- Job: ties two struts to a robot's nose and holds its obstacle sensor.
- Datum: x from the middle line, y rearward from the axle, z from the sensor board's top, mm.
- It stands on that board, on M3 screws from below at x ±7, y -120.2, their tips at z 3.25. Solder beads across the board start at y -128.4; stay behind them.
- Struts enter from the rear, their ends starting at y -114.7, centred on x ±3.25: ends 5.2 wide, 3 high and 6 long, undersides at z 5.4, falling forward at 3.1°.
- Sensor: 11.2 x 8.6 x 3, facing forward. Its lead and a plug 4.2 x 3.8 x 1.2 leave at the rear, at board level.
- Load: 50 N head-on.
- The sensor must be replaceable.
- Indoors, 200 a year.

Everything meets in a block 20 mm wide and 12.2 mm high, so I print it solid in PETG, standing on its foot.

The screws need metal threads. M3 nuts slide in from the flanks, over a 0.8 mm floor, and the slots leave 0.8 mm above each nut for the screw's tip. Between them a channel 5 mm wide and 4 mm high, open below and behind, lets the lead and its plug through.

Two mortises take the strut ends with room for glue, 0.2 mm at each side and 0.4 mm above, and their floors slope with the struts. About 1 mm of wall is left outside them, 0.9 mm between, and 1 mm from their ends to the sensor's pocket. The pocket itself leaves less: 0.8 mm beside its upper corners, and 0.5 mm to the top edge of each nut slot. Those are the thin places, and I would test them at 50 N.

The front leans back, with a pocket 0.25 mm larger than the sensor on each side. Hot melt fills the gap, and the sensor can still be drawn out forward. The sides taper to 11.8 mm at the top.

CAD program (FreeCAD, mm):

```python
"""Nose housing. z = 0 is its foot; x and y are the frame's."""

import math
import FreeCAD as App
import Part
from FreeCAD import Vector

SIDES = (1, -1)  # left, right
PRINTED_HOLE = 3.4
NUT_AF, NUT_H = 5.5, 2.4  # ISO 4032
STANDOFF_L = 8
CAN_FLATS = 12
TYRE_D = 32
AXLE_Z = TYRE_D / 2
BOARD_T = 1.6
DECK_TOP = AXLE_Z - CAN_FLATS / 2
DECK_Z = DECK_TOP - BOARD_T
SPACER_T = 1.6  # spacer between two of the robot's boards
NECK_Z = DECK_Z - SPACER_T - BOARD_T
BAR_Z = NECK_Z + BOARD_T  # underside of the sensor board
BAR_TOP = BAR_Z + BOARD_T
NOSE_H = 12.2
NOSE_FOOT_W, NOSE_TOP_W = 20, 11.8
NOSE_FRONT_Y, NOSE_REAR_Y, NOSE_LEAN, NOSE_REAR_LEAN = -128, -114.7, 22, 5
NOSE_CORNER, NOSE_EDGE, NOSE_FOOT_EDGE = 1.5, 1, 0.3
NOSE_SCREW_AT, NOSE_FLOOR, NUT_PLAY, NUT_ROOM = (7, -120.2), 0.8, 0.3, 0.8  # room: over the nut, for the screw's tip
OBSTACLE_W, OBSTACLE_H, OBSTACLE_T, OBSTACLE_CORNER, OBSTACLE_UP = 11.2, 8.6, 3, 1.8, 7.8  # up: its middle, along the sloping face
OBSTACLE_LEAN, OBSTACLE_PROUD, POCKET_PLAY = 19, 0.6, 0.25  # play on each side, which the glue fills
WIRE_WAY_W = 5
WIRE_WAY_Y = -125
WIRE_WAY_H = 4
MORTISE_PLAY = 0.2
STRUT_T = 3
STRUT_BEND_Y, STRUT_BEND_R, STRUT_FALL = -35, 100, 3.1  # its fall to the nose is bent warm
STRUT_SHOULDER_Y, TENON_X, TENON_W, TENON_L = -114.9, 3.25, 5.2, 6  # along the flat; the tenon keeps the strut's whole section
STRUT_Z = DECK_TOP + STANDOFF_L


def place(x, y, z, turn=0):
    """Placement at a point, turned about x."""
    return App.Placement(Vector(x, y, z), App.Rotation(Vector(1, 0, 0), turn))


NOSE_FACE = place(0, NOSE_FRONT_Y, 0, 90 - NOSE_LEAN) * place(0, OBSTACLE_UP, 0, NOSE_LEAN - OBSTACLE_LEAN)
STRUT_BEND_L = math.radians(STRUT_FALL) * (STRUT_BEND_R + STRUT_T / 2)
STRUT_LIMB = place(0, STRUT_BEND_Y, -STRUT_BEND_R, STRUT_FALL) * place(0, STRUT_BEND_L - STRUT_BEND_Y, STRUT_BEND_R)

front = NOSE_FRONT_Y + NOSE_H * math.tan(math.radians(NOSE_LEAN))
rear = NOSE_REAR_Y - NOSE_H * math.tan(math.radians(NOSE_REAR_LEAN))
sections = []
for z, width, y0, y1 in ((0, NOSE_FOOT_W, NOSE_FRONT_Y, NOSE_REAR_Y), (NOSE_H, NOSE_TOP_W, front, rear)):
    x = width / 2
    sections.append(Part.makePolygon([Vector(-x, y0, z), Vector(x, y0, z), Vector(x, y1, z), Vector(-x, y1, z), Vector(-x, y0, z)]))
nose = Part.makeLoft(sections, True, True)
nose = nose.makeFillet(NOSE_CORNER, [e for e in nose.Edges if 1 < e.CenterOfMass.z < NOSE_H - 1 and e.CenterOfMass.y < front])
nose = nose.makeFillet(NOSE_EDGE, [e for e in nose.Edges if e.CenterOfMass.z > NOSE_H - 0.01 and e.CenterOfMass.y < rear - 1])
nose = nose.makeChamfer(NOSE_FOOT_EDGE, [e for e in nose.Edges if e.CenterOfMass.z < 0.01])

# pocket of the obstacle sensor
pocket_w, pocket_h = OBSTACLE_W + 2 * POCKET_PLAY, OBSTACLE_H + 2 * POCKET_PLAY
pocket_t = OBSTACLE_T - OBSTACLE_PROUD
pocket = Part.makeBox(pocket_w, pocket_h, 2 * pocket_t, Vector(-pocket_w / 2, -pocket_h / 2, -pocket_t))
pocket = pocket.makeFillet(OBSTACLE_CORNER + POCKET_PLAY, [e for e in pocket.Edges if abs(e.CenterOfMass.z) < 0.01])
nose = nose.cut(pocket.transformed(NOSE_FACE.toMatrix()))

# way for its lead
nose = nose.cut(Part.makeBox(WIRE_WAY_W, NOSE_REAR_Y - WIRE_WAY_Y, WIRE_WAY_H, Vector(-WIRE_WAY_W / 2, WIRE_WAY_Y, 0)))

# the nuts slide in from the flanks
screw_x, screw_y = NOSE_SCREW_AT
flat = (NUT_AF + NUT_PLAY) / 2
corner = flat / math.cos(math.radians(30))
outline = [
    (screw_x - corner, screw_y),
    (screw_x - corner / 2, screw_y - flat),
    (screw_x + NUT_AF, screw_y - flat),
    (screw_x + NUT_AF, screw_y + flat),
    (screw_x - corner / 2, screw_y + flat),
]
points = [Vector(x, y, NOSE_FLOOR) for x, y in outline]
slot = Part.Face(Part.makePolygon(points + points[:1])).extrude(Vector(0, 0, NUT_H + NUT_ROOM))
nose = nose.cut(slot)
nose = nose.cut(slot.mirror(Vector(0, 0, 0), Vector(1, 0, 0)))
for side in SIDES:
    nose = nose.cut(Part.makeCylinder(PRINTED_HOLE / 2, NOSE_FLOOR, Vector(side * screw_x, screw_y, 0)))

# mortises: the struts lie on their floors
limb = place(0, 0, STRUT_Z - BAR_TOP) * STRUT_LIMB
mortise_w, mortise_l = TENON_W + 2 * MORTISE_PLAY, TENON_L + MORTISE_PLAY
for side in SIDES:
    corner_at = Vector(side * TENON_X - mortise_w / 2, STRUT_SHOULDER_Y - mortise_l, 0)
    mortise = Part.makeBox(mortise_w, 2 * mortise_l, STRUT_T + 2 * MORTISE_PLAY, corner_at)
    nose = nose.cut(mortise.transformed(limb.toMatrix()))

result = nose.mirror(Vector(0, 0, 0), Vector(1, 0, 0))
Part.show(result)
```
